The travel gearbox of a rail carriage stands upright, and its pinion must be set into mesh with a fixed rack. This part carries the gearbox on the carriage and lets it be adjusted. Dimensions are from the gearbox's axis and the carriage's top.

- Gearbox: pilot 110 mm in diameter and 10 long; four M10 threads on a 176 mm circle, at 45 degrees to the sides.
- Carriage: a 200 mm round opening about the axis, and M12 threads at ±92 mm both ways.
- Adjustment: at least 1.5 mm toward and away from the rack, which lies on the -x side.
- An M8 screw pulls toward -x. Its line is 65 mm to the -y side and 7.5 mm up, and its fixed block begins at x = -115.
- Peak pinion forces: 11.75 kN along the rack and 4.3 kN away from it, at the pinion's pitch radius of 45 mm.
- Workshop dust; 30 pieces a year.

I make this a flat S235 plate, 220 mm square and 15 thick. The outline is laser-cut. The 110 mm pilot bore and the holes are then milled in one set-up, because they place the pinion.

The gearbox screws come from below. Their 16 mm heads reach a radius of 96 mm, so they lie inside the carriage's 200 mm opening and still have room when the plate moves.

The four corner holes are 16 mm for M12 screws, which gives 2 mm of movement each way. Washers bridge them. At about 40 kN preload and a friction of 0.15, each of the four screws holds 6 kN. The resultant of 12.5 kN puts 3.1 on each. The force along the rack also turns the plate with 11.75 x 45 = 530 N m, which adds 1.0 at the screws' radius of 130 mm. That makes 4.1 kN at most, so the plate stays put.

The edge at x = -110 leaves 5 mm to the pull screw's block. An M8 thread in that edge, at half its thickness and 20 mm deep, takes the screw, which draws the pinion into mesh before the corners are tightened.

The model, in build123d:

```python
"""Drive plate. Its four corner holes are oversize, to set the pinion's backlash."""

import math
from collections import namedtuple
from build123d import *

PITCH = {3: 0.5, 4: 0.7, 5: 0.8, 6: 1, 8: 1.25, 10: 1.5, 12: 1.75, 20: 2.5, 24: 3}  # ISO metric coarse
CLEAR = {3: 3.4, 4: 4.5, 5: 5.5, 6: 6.6, 8: 9, 10: 11, 12: 13.5, 20: 22}  # ISO 273 medium
Servo = namedtuple("Servo", "frame length flange pcd screw pilot shaft shaft_length cap")
Planetary = namedtuple("Planetary", "body length flange pcd screw pilot nose shaft shaft_length motor")
TRAVEL_SERVO = Servo(170, 200, 16, 200, 12, 114, 28, 55, 130)
TRAVEL_GEARBOX = Planetary(135, 180, 150, 176, 10, 110, 10, 40, 103, TRAVEL_SERVO)
DRIVE_Y = 660
DRIVE_PLATE = 220
DRIVE_PLATE_T = 15
DRIVE_SLIP = 4
DRIVE_SCREWS = [(x, y) for x in (-92, 92) for y in (-92, 92)]
PULL_Y = 595
X, Y, Z = Vector(1, 0, 0), Vector(0, 1, 0), Vector(0, 0, 1)
HANG = (Align.CENTER, Align.CENTER, Align.MAX)
CUT = Mode.SUBTRACT


def facing(point, way):
    """The plane at a point whose normal is that way."""
    return Plane(Vector(point), x_dir=Y if abs(way.X) > 0.99 else X if abs(way.X) < 0.01 else Z.cross(way), z_dir=way)


def at(point, way=Z, turn=0):
    return facing(point, way).location * Rot(0, 0, turn)


def circle(centre, way, pcd, count, start=0):
    """A bolt circle."""
    return [(at(centre, way, start + 360 * k / count) * Pos(pcd / 2, 0)).position for k in range(count)]


def level(spots, z):
    return [(x, y, z) for x, y in spots]


def bore(points, way, d, depth):
    """Holes that go in at the points of a face which looks that way."""
    with Locations(*[facing(p, way) for p in points]):
        Cylinder(d / 2, depth, align=HANG, mode=CUT)


def tap(points, way, size, grip):
    """Blind tapped holes for screws that go in by grip."""
    bore(points, way, size, grip + math.ceil(3.5 * PITCH[size]))


with BuildPart() as plate:
    with BuildSketch():
        RectangleRounded(DRIVE_PLATE, DRIVE_PLATE, 6)
    extrude(amount=DRIVE_PLATE_T)
    bore([(0, 0, DRIVE_PLATE_T)], Z, TRAVEL_GEARBOX.pilot, DRIVE_PLATE_T)
    bore(level(DRIVE_SCREWS, DRIVE_PLATE_T), Z, 12 + DRIVE_SLIP, DRIVE_PLATE_T)
    bore(circle((0, 0, DRIVE_PLATE_T), Z, TRAVEL_GEARBOX.pcd, 4, 45), Z, CLEAR[TRAVEL_GEARBOX.screw], DRIVE_PLATE_T)
    tap([(-DRIVE_PLATE / 2, PULL_Y - DRIVE_Y, DRIVE_PLATE_T / 2)], -X, 8, 15)

result = plate.part
```
